- Core of a moulded control knob; passes the hand's torque to a potentiometer shaft.
- Datum: the end face toward the panel, mm.
- Shaft: Ø6, reaches 11.1 into the part. It has a flat, 1.5 from the axis, from 2.1 to its end.
- An M3 × 6 set screw must press on that flat, 7 from the datum.
- Up to 0.2 N·m, either way, for years; the knob is taken off now and then for service.
- Plastic is moulded round the outside under pressure and must not get into the shaft's hole.
- Room inside the knob: Ø14 × 18.
- 4,000 a year.

A thread cut in moulded plastic would strip after a few removals, so it goes in metal. Free-cutting C360 brass lets the part be turned, knurled, drilled and parted from bar in one chucking. Only the cross hole needs a jig.

The outside is Ø12.2. Round a Ø6.1 bore that leaves a wall of 3.05 mm, so the M3 screw has six pitches of thread. At this diameter 0.2 N·m is 33 N on the knurl.

The bore has 0.1 mm of play on the shaft, and a 0.4 mm lead-in at its mouth. It is 12 mm deep, so the shaft stops 0.9 mm short of the full diameter's end and never bottoms.

The part is 16 mm long. About 2 mm of brass stays beyond the drill's point, and this closed end keeps the moulding compound out. At the mouth and the cross hole, pins in the mould have to do so.

The part in build123d (millimetres):

```python
"""Knob insert. Knurled brass bush with the set screw's M3 thread; knurl and thread are both drawn plain"""

from build123d import *

INSERT_D = 12.2
INSERT_L = 16
BORE_D = 6.1
BORE_L = 12
SET_Z = 7
SET_D = 3
UP = (Align.CENTER, Align.CENTER, Align.MIN)
CUT = Mode.SUBTRACT

with BuildPart() as insert:
    Cylinder(INSERT_D / 2, INSERT_L, align=UP)
    with BuildSketch(Plane.XZ):
        Polygon((0, 0), (BORE_D / 2 + 0.4, 0), (BORE_D / 2, 0.4), (BORE_D / 2, BORE_L), (0, BORE_L + 0.3 * BORE_D), align=None)
    revolve(axis=Axis.Z, mode=CUT)
    with Locations(Pos(0, 0, SET_Z) * Rot(90, 0, 0)):
        Cylinder(SET_D / 2, INSERT_D, align=UP, mode=CUT)

result = insert.part
```
